Background: a tow tractor's hitch holds a dolly's drawbar in a slot with an upright pin. This part is the floor of the lowest slot and holds the pin's lower end. Datum: the pin's axis and the slot's floor.

- The pin is 30 mm thick down to 24 mm below the floor, then tapers.
- The part is carried by an upright steel back plate, 310 mm wide, whose face is 115 mm ahead of the pin.
- The drawbar comes from behind, and may hang up to 25 mm below the floor. The part must lead it up into the slot.
- Nothing may reach more than 140 mm behind the pin, where the dolly turns.
- Loads: up to 20 kN of the 25 kN pull from the pin, as the drawbar lies low in the slot, backward or sideways in bends; and a 100 kg drawbar dropped on the rear end.
- Outdoors, with constant scraping.
- Yearly need: 60.

A floor, a pin hole and a lead-in can all come from one plate. I use 20 mm S355, laser-cut and bent once. The full pin diameter reaches 24 mm down, so it bears on the whole thickness: 20 kN / (30 × 20) = 33 MPa.

The plate is 200 mm wide at the back plate, where it is welded, and narrows to 130 mm where the bend begins. There the drawn edge steps in squarely by about 6 mm a side, to 117 mm; cut the blank with a smooth slope instead, as a square corner could start a crack in bending. The lip turns down by 20° and ends 125 mm behind the pin, 28 mm below the floor, so a drawbar hanging 25 mm low still rides up. Its corners are rounded by 20 mm.

The pin hole is 31 mm, for easy entry. It ends about 20 mm before the bend begins. That is only one thickness, where two are usual, so bending may pull it slightly oval: try a pin in it afterwards, and ream it to 31 mm if the pin binds. The inside bend radius is 50 mm, the usual least for S355 of this thickness: bent cold, the outer face stretches by 20 / (2 × 50 + 20) = 17%. At 35 mm it would stretch by 22%, about the steel's elongation at break. Cut the blank with the plate's rolling direction fore and aft, as a bend along that direction needs a larger radius still.

The drawbar's 1 kN on the lip's end bends the root with 240 N m, or 18 MPa. A dropped one is far harder on it: the root yields at 19 kN, and by then the plate, at about 5 kN/mm, has taken up only 37 J, or 100 kg falling 37 mm. From higher up the lip stays bent, by some 8 mm after a fall of 300 mm, given a weld as strong as the plate. After a hard drop, check the weld and see that the pin still falls home.

The part in build123d (millimetres):

```python
"""Lower jaw. Its rear end is turned down, to lead the drawbar in.

The origin is on the pin's axis at the plate's underside, so the slot's floor is at z = 20; x points ahead, to the back plate."""

import math
from build123d import *

UP = (0, 0, 1)
WEIGHT_REAR = -555
HITCH_X = -690
JAW_T = 20
HITCH_PIN_D = 30
HITCH_BACK_T = 20
CUT = Mode.SUBTRACT


def tan(degrees):
    return math.tan(math.radians(degrees))


def about_x(half):
    """A figure symmetric about v = 0, from its corners on one side."""
    return [*half, *[(u, -v, *rest) for u, v, *rest in reversed(half)]]


def ring_of(corners):
    """A closed wire through (point, radius) corners."""
    ends, edges = [], []
    for k, (point, radius) in enumerate(corners):
        back, on = (corners[k - 1][0] - point).normalized(), (corners[(k + 1) % len(corners)][0] - point).normalized()
        half = math.radians(back.get_angle(on)) / 2
        run = radius / math.tan(half)
        ends.append((point + back * run, point + on * run))
        if radius:
            edges.append(Edge.make_three_point_arc(ends[-1][0], point + (back + on).normalized() * (radius / math.sin(half) - radius), ends[-1][1]))
    edges += [Edge.make_line(ends[k - 1][1], ends[k][0]) for k in range(len(ends)) if (ends[k - 1][1] - ends[k][0]).length > 1e-6]
    return Wire(edges)


def facing(face, way):
    return face if face.normal_at().dot(Vector(way)) > 0 else -face


def sketch(corners, plane=Plane.XY):
    """A face from its corners (u, v); a third number rounds the corner."""
    return facing(Face(ring_of([(plane.from_local_coords((u, v, 0)), r[0] if r else 0) for u, v, *r in corners])), plane.z_dir)


def holes(points, way, diameter, depth):
    add([Solid.make_cylinder(diameter / 2, depth, Plane(p, z_dir=way)) for p in points], mode=CUT)


def fold(thickness, out, *faces, radius=None):
    """Bent sheet from the corners (x, y, z) of its outer faces; where two share an edge there is a bend.

    out is the way that the first face looks, and a fourth number rounds a corner."""
    inner = radius or 1.25 * thickness
    rings = [[(Vector(c[:3]), c[3] if len(c) > 3 else 0) for c in face] for face in faces]

    def sides(ring):
        return [(a[0], b[0]) for a, b in zip(ring, ring[1:] + ring[:1])]

    def normal(ring):
        return sum((a.cross(b) for a, b in sides(ring)), Vector()).normalized()

    def shared(one, other):
        for a, b in sides(one):
            along = (b - a).normalized()
            for c, d in sides(other):
                low, high = sorted(((c - a).dot(along), (d - a).dot(along)))
                low, high = max(low, 0), min(high, (b - a).length)
                if max((p - a).cross(along).length for p in (c, d)) < 0.01 and high - low > thickness:
                    return a + along * low, a + along * high, (d - c).dot(along) > 0, (a, b)

    if normal(rings[0]).dot(Vector(out)) < 0:
        rings[0].reverse()
    bends = []
    for child in range(1, len(rings)):
        parent = next(k for k in range(child) if shared(rings[k], rings[child]))
        if shared(rings[parent], rings[child])[2]:
            rings[child].reverse()
        bends.append((parent, child))
    flats, normals, knees = [Face(ring_of(ring)) for ring in rings], [normal(ring) for ring in rings], []
    for parent, child in bends:
        angle = normals[parent].get_angle(normals[child])
        start, end = shared(rings[parent], rings[child])[:2]
        along = (end - start).normalized()
        convex = along.cross(normals[child]).dot(normals[parent]) < 0
        outer = inner + thickness * convex
        setback = outer * tan(angle / 2)
        for this, that in ((parent, child), (child, parent)):
            a, b, _, whole = shared(rings[this], rings[that])
            way = (b - a).normalized()
            inward = normals[this].cross(way)
            for p, corner, sign in ((a, whole[0], -1), (b, whole[1], 1)):
                if (p - corner).length > setback + 4 * thickness:
                    relief = [p - inward, p + way * sign * 1.5 * thickness - inward]
                    relief += [q + inward * (setback + 1 + thickness) for q in relief[::-1]]
                    flats[this] = (flats[this] - Face(Wire.make_polygon(relief))).faces()[0]
            a, b = [p if (p - corner).length > setback + 4 * thickness else corner + way * sign * 3 * setback for p, corner,
                    sign in ((a, whole[0], -1), (b, whole[1], 1))]
            flats[this] = (flats[this] - Face(Wire.make_polygon([a - inward, b - inward, b + inward * setback,
                    a + inward * setback]))).faces().sort_by(SortBy.AREA)[-1]
        knees.append((parent, child, start, end, along, angle, convex, outer, setback))
    solids = [Solid.extrude(flat, -n * thickness) for flat, n in zip(flats, normals)]
    for parent, child, start, end, along, angle, convex, outer, setback in knees:
        n, spans = normals[parent], []
        base = start + n.cross(along) * setback
        for flat, line in ((flats[parent], base), (flats[child], start + along.cross(normals[child]) * setback)):
            spans.append([(Vector(v) - line).dot(along) for v in flat.vertices() if (Vector(v) - line).cross(along).length < 0.01])
        a, b = base + along * max(0, *map(min, spans)), base + along * min((end - start).length, *map(max, spans))
        axis = Axis(base - n * outer, along) if convex else Axis(base + n * outer, -along)
        solids.append(Solid.revolve(Face(Wire.make_polygon([a, b, b - n * thickness, a - n * thickness])), angle, axis))
    add(solids[0].fuse(*solids[1:], tol=1e-4))


HITCH_FACE = WEIGHT_REAR - HITCH_BACK_T
lip = True

root = HITCH_FACE - HITCH_X
with BuildPart() as jaw:
    if lip:
        fold(JAW_T, UP, [(root, -100, JAW_T), (root, 100, JAW_T), (-48, 62, JAW_T), (-48, -62, JAW_T)],
             [(-48, -62, JAW_T), (-48, 62, JAW_T), (-125, 40, JAW_T - 28, 20), (-125, -40, JAW_T - 28, 20)], radius=50)
    else:
        extrude(sketch(about_x([(root, 100), (-62, 45, 40)])), JAW_T)
    holes([(0, 0, 0)], UP, HITCH_PIN_D + 1, JAW_T)

result = jaw.part
```
